A servo reads its output's angle with a potentiometer on the same axis. This part joins the two shafts. Heights are from the shoulder on the potentiometer's shaft.

1. Below: a flat tab, 1.4 x 3.0 mm, 1.4 high.
2. Above: the output shaft's end at 1.8, with a slot 1.8 wide and 1.6 deep, open at both ends, at right angles to the tab.
3. All of it turns inside a 6.4 mm bore.
4. It carries only the potentiometer's friction, but any play would be an error in angle.
5. The two axes can lie up to 0.2 mm out of line.
6. The potentiometer's end is fitted first, in view. The output shaft then comes down over it.
7. 50,000 a year.

Play matters here and strength doesn't, so I mould it in acetal, which gives a little and slides well.

A disc 5.8 across and 1.6 thick has a slot for the tab, and a tongue 4.5 long and 1.6 high stands on it, crosswise to the slot. The tab can shift 0.2 along its slot and the tongue can shift along the shaft's, so an offset between the axes is taken up in both directions.

The plain faces have clearance. Small ribs take it up: each stands 0.05 tight, two on either side of the tab and two on either side of the tongue. They crush a little on assembly, so ordinary moulding scatter doesn't turn into play.

The tongue's top is chamfered and the slot's mouth is flared, as lead-ins. The gate sits on a flat 0.4 inside the disc's edge, so its stub can't rub in the bore.

The part in FreeCAD (millimetres):

```python
"""Coupler."""

import math

import FreeCAD as App
import Part
from FreeCAD import Vector

LEAD_IN = 0.3
GATE_SINK = 0.4
BASE_DRAFT = 2.0
COUPLER_D = 5.8
COUPLER_T = 1.6
TONGUE_W = 1.8
TONGUE_L = 4.5
TONGUE_H = 1.6
CRUSH, CRUSH_R, CRUSH_PITCH, TAB_TRAVEL = 0.05, 0.3, 2.0, 0.2  # ribs that take up the coupler's play
POT_SHAFT = 3.0
POT_TAB = 1.4


def rectangle(length, width, z):
    x, y = length / 2, width / 2
    return Part.makePolygon([Vector(-x, -y, z), Vector(x, -y, z), Vector(x, y, z), Vector(-x, y, z), Vector(-x, -y, z)])


# base, with a flat for the gate
inset = COUPLER_T * math.tan(math.radians(BASE_DRAFT))
flat_x = COUPLER_D / 2 - GATE_SINK
base = Part.makeCone(COUPLER_D / 2, COUPLER_D / 2 - inset, COUPLER_T)
y = -COUPLER_D / 2
flat = Part.Face(Part.makePolygon([
    Vector(flat_x, y, 0),
    Vector(COUPLER_D, y, 0),
    Vector(COUPLER_D, y, COUPLER_T),
    Vector(flat_x - inset, y, COUPLER_T),
    Vector(flat_x, y, 0),
])).extrude(Vector(0, COUPLER_D, 0))
base = base.cut(flat)

# tongue
width = TONGUE_W - 2 * CRUSH
tongue = Part.makeBox(TONGUE_L, width, TONGUE_H, Vector(-TONGUE_L / 2, -width / 2, COUPLER_T))
tongue = tongue.makeFillet(2 * LEAD_IN, [e for e in tongue.Edges if e.BoundBox.ZLength > TONGUE_H / 2])
top = COUPLER_T + TONGUE_H
tongue = tongue.makeChamfer(LEAD_IN, [e for e in tongue.Edges if abs(e.CenterOfMass.z - top) < 1e-4])

rib_y = TONGUE_W / 2 + CRUSH - CRUSH_R
ribs = [
    Part.makeCylinder(CRUSH_R, TONGUE_H - LEAD_IN, Vector(x, y, COUPLER_T))
    for x in (-CRUSH_PITCH / 2, CRUSH_PITCH / 2)
    for y in (-rib_y, rib_y)
]
tongue = tongue.multiFuse(ribs).removeSplitter()
coupler = base.fuse(tongue).removeSplitter()

# slot for the potentiometer's tab
slot = Part.Face(rectangle(POT_TAB + 2 * CRUSH, POT_SHAFT + 2 * TAB_TRAVEL, 0)).extrude(Vector(0, 0, COUPLER_T))
rib_x = POT_TAB / 2 + CRUSH_R - CRUSH
ribs = [
    Part.makeCylinder(CRUSH_R, COUPLER_T, Vector(rib_x, y, 0))
    for y in (-CRUSH_PITCH / 2, CRUSH_PITCH / 2)
]
ribs += [rib.rotated(Vector(0, 0, 0), Vector(0, 0, 1), 180) for rib in ribs]
for rib in ribs:
    slot = slot.cut(rib)
coupler = coupler.cut(slot)

# lead-in for the potentiometer's tab
depth = LEAD_IN + 2 * CRUSH
length, width = POT_TAB + 2 * LEAD_IN, POT_SHAFT + 2 * LEAD_IN
lead_in = Part.makeLoft([
    rectangle(length, width, 0),
    rectangle(length - 2 * depth, width - 2 * depth, depth),
], True, True)
coupler = coupler.cut(lead_in).removeSplitter()

result = coupler
Part.show(result)
```
